Cutters slide sideways onto a T-head at the end of our drain cable. Design the small sprung latch inside that head that stops them sliding off again; 2,000 a year.

Measure from the coupling's rear end, forward. The cable's end face is at 20 mm. A 5.2 mm chamber runs from 20 to 34 mm, then a 3.2 mm bore to the head's front face at 42.8 mm. The floor of a fitted cutter's slot is at 43.1 mm, with a 3.2 mm hole in it, 4 mm deep. Ramps at 30° to that floor lead in from both sides. A 3 mm key, its point tapered at 30° to its axis, is pushed across through a 3.4 mm hole at 44.4 mm and must press the latch clear of the floor.

The spring is 4.6 mm outside, of 0.6 mm wire, 15 mm free. The T-head takes the torque; your part sees only sideways drag on the cutter. It works in sewage.

It is a stepped pin, turned from stainless 304 because it sits in sewage and can't be greased.

The front is 3 mm in diameter and 10.6 mm long. With the pin forward it stands 1.8 mm out of the head and 1.5 mm into the cutter's hole, enough to latch. The spring pushes the key 0.2 mm forward in its hole, so the key's near side lies at 43.1 mm and holds the tip level with the slot's floor, not below it. That still frees the cutter: the pin's straight side ends 0.6 mm lower, at 42.5 mm, and the hole's edge pushes the cone down as the cutter slides off.

The tip is a shallow cone at 30° to the end face, the same as the cutter's ramps, so the two slide on a flank instead of catching on a corner.

A 5 mm collar, 2 mm thick, stops against the chamber's front and takes the spring, which is squeezed from 15 to 12 mm. The 9 mm tail guides the spring and meets the cable's end after 3 mm of travel. The pin goes in from the rear, before the cable closes the chamber.

The part in FreeCAD (millimetres):

```python
"""Coupling pin.

z runs forward from the end of the tail, which lies 23 mm from the
coupling's rear end when the pin is forward.
"""

from math import radians, tan
import FreeCAD as App
import Part
from FreeCAD import Vector

RAMP_ANGLE = 30
LATCH_STEPS, LATCH_CONE = [(3, 9), (5, 2), (3, 10.6)], 0.6
edge = 0.4

LATCH_L = sum(l for _, l in LATCH_STEPS)
(shank_d, shank_l), (collar_d, collar_l), (tip_d, _) = LATCH_STEPS
collar_top = shank_l + collar_l

# (radius, z) along the stepped round, its outside corners chamfered
points = [
    (0, 0),
    (shank_d / 2 - edge, 0),
    (shank_d / 2, edge),
    (shank_d / 2, shank_l),
    (collar_d / 2 - edge, shank_l),
    (collar_d / 2, shank_l + edge),
    (collar_d / 2, collar_top - edge),
    (collar_d / 2 - edge, collar_top),
    (tip_d / 2, collar_top),
    (tip_d / 2, LATCH_L - LATCH_CONE),
    (tip_d / 2 - LATCH_CONE / tan(radians(RAMP_ANGLE)), LATCH_L),
    (0, LATCH_L),
]

profile = Part.makePolygon([Vector(r, 0, z) for r, z in points + points[:1]])
result = Part.Face(profile).revolve(Vector(0, 0, 0), Vector(0, 0, 1), 360)
Part.show(result)
```
